Between the stem's brass cap and the arm's pivot, a table lamp needs a slim straight post that hides the mains cord. Measured from the cap's top face, the pivot housing's lower face is 164 mm up. Both faces have an M10x1 threaded hole on the post's axis, free for 14 mm in the cap and 12 mm in the housing, and each thread should engage by at least 7 mm. The flat cord is 5.4 x 3.4 mm. The arm normally puts 1.3 N m on the post, and 8 N m when someone forces it against its stop. The post is used indoors, has to look like aged brass, and 10,000 are needed each year.

I start from steel tube of 13 mm outside and 7 mm bore, which passes the cord without further boring. The ends are turned down and threaded M10x1, leaving 1.5 mm shoulders that seat on the two faces and set the 164 mm.

Each threaded end is 10.5 mm long. After the relief and the lead chamfer, a little over 8 mm of thread engages, and the end stays clear of the bottom of either hole.

The relief beside each shoulder is the weak place: 8.7 mm outside, 7 inside, with a section modulus of 37.5 mm3. Forcing the arm gives 8 N m / 37.5 mm3 = 213 MPa. S355 steel yields at about 1.7 times that; a plain S235 would leave a margin of only 10%. The bore's edges are broken by 0.3 mm so that they don't cut the cord's sheath, and the post is brass plated.

CAD program (CadQuery, mm):

```python
"""Upright."""

import cadquery as cq

THREAD = 10
BORE = 7
ENGAGE = 10.5  # length of each threaded end, with its relief
UPRIGHT_D, UPRIGHT_L = 13, 164
RELIEF_D, RELIEF_W = 8.7, 1.5  # thread relief


def turned(corners):
    return cq.Workplane("XZ").polyline(corners).close().revolve(360, (0, 0, 0), (0, 1, 0))


def stud():
    """A threaded end with its relief, below a shoulder at z = 0."""
    r, root = THREAD / 2, RELIEF_D / 2
    return [(0, 0), (root, 0), (root, -RELIEF_W), (r, -RELIEF_W), (r, r - root - ENGAGE), (root, -ENGAGE), (0, -ENGAGE)]


upright = (
    cq.Workplane("XY")
    .circle(UPRIGHT_D / 2)
    .extrude(UPRIGHT_L / 2)
    .union(turned(stud()))
    .faces("<Z")
    .workplane(origin=(0, 0, 0))
    .cskHole(BORE, BORE + 0.6, 90)
    .mirror("XY", (0, 0, UPRIGHT_L / 2), union=True)
)

result = upright
```
